A robot's head turns on one servo and nods on a second; this part carries the second on the first. Datum: the turning axis at the lower servo's output face, z up.

- Lower output: 14 mm pilot, four M3 on a 24 mm circle, at 45 degrees to x.
- Nodding servo: axis along x, 138 mm up, crossing the turning axis. Its body is 48 mm across, with its mounting face at x 22 and the body toward −x. It has a 34 mm spigot and four M3 on a 41 mm circle.
- Leads come up through the lower servo's centre.
- All of it turns 70 degrees each way inside a fixed neck column, 83 mm across inside.
- Each servo peaks at 12 N m; the head weighs under 1 kg.
- Indoors, 30 a year.

The two mounting faces are at right angles, so an L is the shortest way between them. It is milled from one piece of 6061, which keeps the faces true without a bolted corner.

The foot is 6 mm thick and 34 wide. Its 14 mm bore takes the pilot and passes the leads. The upright is 5 mm thick and ends in a ring 50 mm across, just over the servo's body. The ring's outer edge swings at 37 mm from the turning axis, inside the column's 41.5.

A 15 mm slot runs up the middle of the upright and leaves a strip of at least 9.5 mm on each side. Turning the head is the worst load: if both strips only twisted, 12 N m would give a shear of 6,000 / (0.24 × 9.5 × 5²) = 105 MPa, about two thirds of what this alloy stands. Nodding bends the upright in its stiff direction.

The part in build123d (millimetres):

```python
"""Neck bracket, drawn in its place in the robot: the brief's datum lies at (0, -14, 1417)."""

import math
from collections import namedtuple
from build123d import *

NECK_Y = -14
NECK_PITCH_Z = 1555
CLEAR = {2: 2.4, 2.5: 2.9, 3: 3.4, 4: 4.5, 5: 5.5, 6: 6.6, 8: 9}  # ISO 273
SUNK_HEAD = 2.24  # ISO 10642, times the thread
PLAY = 0.05
LEAD = 0.5
Drive = namedtuple("Drive", "outside length spigot circle bolt count plate face flange out_circle out_bolt pilot")
DRIVES = {
    "A": Drive(130, 61.5, 106, 118, 5, 6, 7, 13, 80, 58, 6, 40),  # hip pitch, knee
    "B": Drive(110, 61.5, 86, 100, 4, 6, 6, 11, 76, 55, 5, 40),  # hip roll, hip yaw, waist
    "C": Drive(80, 61.5, 66, 73, 3, 6, 5, 9, 56, 40, 4, 25),  # ankle, shoulder, elbow
    "E": Drive(48, 55, 34, 41, 3, 4, 5, 9, 31, 24, 3, 14),  # bought: neck, forearm roll
    "F": Drive(36, 30, 22, 29, 2.5, 4, 3, 6.5, 19, 13, 2.5, 7),  # bought: wrist
}
Inside = namedtuple("Inside", "race race_seat race_front race_rear nose carrier stator air_gap can pin dowel series tube board tie cup nonius journal bearing bearing_width front_bearing eccentric")
LARGE = dict(series="large", tube=25, board=84, tie=3, cup=56, nonius=45, journal=30, bearing=42, bearing_width=7, front_bearing=-3, eccentric=44)  # 6806 bearings
SMALL = dict(series="small", tube=20, board=58, tie=2.5, cup=44, nonius=34.5, journal=25, bearing=32, bearing_width=4, front_bearing=-6, eccentric=38)  # 6705 bearings
INSIDES = {
    "A": Inside(70, 100, 6, -7, 9.5, -13, 106, 84, 111, 5, 14, **LARGE),  # RB7013 output bearing
    "B": Inside(70, 90, -1.5, -11.5, 4.5, -15, 90, 70, 94, 6, 16, **LARGE),  # SX011814, behind a lip seal
    "C": Inside(50, 66, -2, -10, 2, -13, 66, 50, 80, 5, 12, **SMALL),  # RA5008
}
PILOT_HEIGHT = 2.5
DOWEL_DEPTH = 10
TOP_Z = 1408
ARM_PLATE = 6
XY = Plane.XY  # sketch (x, y), depth z
YZ = Plane.YZ  # sketch (y, z), depth x


def polar(r, angle, centre=(0, 0)):
    return (centre[0] + r * math.cos(math.radians(angle)), centre[1] + r * math.sin(math.radians(angle)))


def circle_of(d, count, start=0, centre=(0, 0)):
    """The points of a bolt circle."""
    return [polar(d / 2, start + k * 360 / count, centre) for k in range(count)]


def belt(*wheels):
    """The outline of a belt round circles (u, v, radius), counter-clockwise; a negative radius is a hollow."""
    spans = []
    for a, b in zip(wheels, wheels[1:] + wheels[:1]):
        way = Vector(b[0] - a[0], b[1] - a[1])
        out = way.normalized().rotate(Axis.Z, -math.degrees(math.acos((a[2] - b[2]) / way.length)))
        spans.append((Vector(a[:2]) + out * a[2], Vector(b[:2]) + out * b[2], out))
    edges = []
    for before, span, wheel in zip(spans[-1:] + spans, spans, wheels):
        if wheel[2] and (span[0] - before[1]).length > 1e-6:
            edges.append(Edge.make_tangent_arc(before[1], before[1] - before[0], span[0]))
        edges.append(Edge.make_line(span[0], span[1]))
    return Face(Wire(edges))


def slot(a, b, width):
    return belt((*a, width / 2), (*b, width / 2))


def prism(plane, start, end, sketch):
    return Solid.extrude(plane.offset(start) * sketch, plane.z_dir * (end - start))


def pad(plane, start, end, *sketches):
    """Extrudes sketches between two depths."""
    add([prism(plane, start, end, s) for s in sketches])


def pocket(plane, start, end, *sketches):
    add([prism(plane, start, end, s) for s in sketches], mode=Mode.SUBTRACT)


def turned(*corners):
    """The solid of a half section (diameter, z, chamfer) about z."""
    points, run = [Vector(c[0] / 2, 0, c[1]) for c in corners], []
    for k, corner in enumerate(corners):
        p, c = points[k], corner[2] if len(corner) > 2 else 0
        run += [p + (q - p).normalized() * c for q in (points[k - 1], points[(k + 1) % len(points)])] if c else [p]
    return Solid.revolve(Face(Wire.make_polygon(run)), 360, Axis.Z)


def holes(plane, start, end, d, points=((0, 0),), lead=0, head=None):
    """Holes from one depth to another. lead: a chamfer at the mouth; head: a counterbore (diameter, depth)."""
    way = math.copysign(1, end - start)
    mouth = [(head[0], start), (head[0], start + way * head[1]), (d, start + way * head[1])] if head else [(d + 2 * lead, start), (d, start + way * lead)] if lead else [(d, start)]
    tool = turned((0, start), *mouth, (d, end), (0, end))
    add([plane.location * Pos(*p) * tool for p in points], mode=Mode.SUBTRACT)


def frame(at, z, x=None):
    """A place whose z axis points the given way."""
    return Plane(origin=at, x_dir=x, z_dir=z).location


def mount(at, output, socket):
    return frame(at, output, Vector(output).cross(Vector(socket)))


def mounting_bolts(size):
    d = DRIVES[size]
    return circle_of(d.circle, d.count, 45 * (d.count == 4))


def output_bolts(size):
    d = DRIVES[size]
    return circle_of(d.out_circle, d.count, 45 * (d.count == 4))


def drive_pins(size):
    return circle_of(DRIVES[size].out_circle, 3, 270)


def output_dowels(size):
    """Two of the drive pins' reamed holes take a dowel from the front, so a link fits in one position only."""
    return drive_pins(size)[1:]


def dowel_hole(size):
    """The dowels are pressed into the flange; the link slides over them."""
    return INSIDES[size].pin + PLAY


A, B, C, E, F = DRIVES.values()
NECK_DRIVE = mount((0, NECK_Y, TOP_Z), (0, 0, 1), (0, 1, 0))
NOD_DRIVE = mount((22, NECK_Y, NECK_PITCH_Z), (1, 0, 0), (0, 0, -1))


def countersunk(plane, start, end, bolt, points):
    holes(plane, start, end, CLEAR[bolt], points, lead=(SUNK_HEAD * bolt - CLEAR[bolt]) / 2)


def seat(size, place, lead=LEAD):
    """The bore and bolt holes that take a drive's housing."""
    d, plane = DRIVES[size], Plane(place)
    holes(plane, 0, d.plate, d.spigot, lead=lead)
    holes(plane, 0, d.plate, CLEAR[d.bolt], mounting_bolts(size))


def hub(size, place, thick, sunk=False, way=None):
    """The pilot bore, dowel holes and bolt holes that take a drive's output. way: a smaller cable hole behind the pilot."""
    d, plane = DRIVES[size], Plane(place).offset(DRIVES[size].face)
    holes(plane, 0, PILOT_HEIGHT + 0.5 if way else thick, d.pilot, lead=LEAD)
    if way:
        holes(plane, 0, thick, way)
    if size in INSIDES:
        holes(plane, 0, min(thick, DOWEL_DEPTH), dowel_hole(size), output_dowels(size), lead=0.3)
    if sunk:
        countersunk(plane, thick, 0, d.out_bolt, output_bolts(size))
    else:
        holes(plane, 0, thick, CLEAR[d.out_bolt], output_bolts(size))


NOD_SEAT = NOD_DRIVE.position.X

face = TOP_Z + E.face
with BuildPart() as piece:
    pad(XY, face, face + ARM_PLATE, belt((0, NECK_Y, 17), (NOD_SEAT + E.plate, NECK_Y - 17, 0), (NOD_SEAT + E.plate, NECK_Y + 17, 0)))
    pad(YZ, NOD_SEAT, NOD_SEAT + E.plate, belt((NECK_Y, NECK_PITCH_Z, E.outside / 2 + 1), (NECK_Y - 17, face + ARM_PLATE, 0), (NECK_Y + 17, face + ARM_PLATE, 0)))
    pocket(YZ, NOD_SEAT, NOD_SEAT + E.plate, slot((NECK_Y, 1448), (NECK_Y, 1510), 15))
    hub("E", NECK_DRIVE, ARM_PLATE)
    seat("E", NOD_DRIVE)

result = piece.part
```
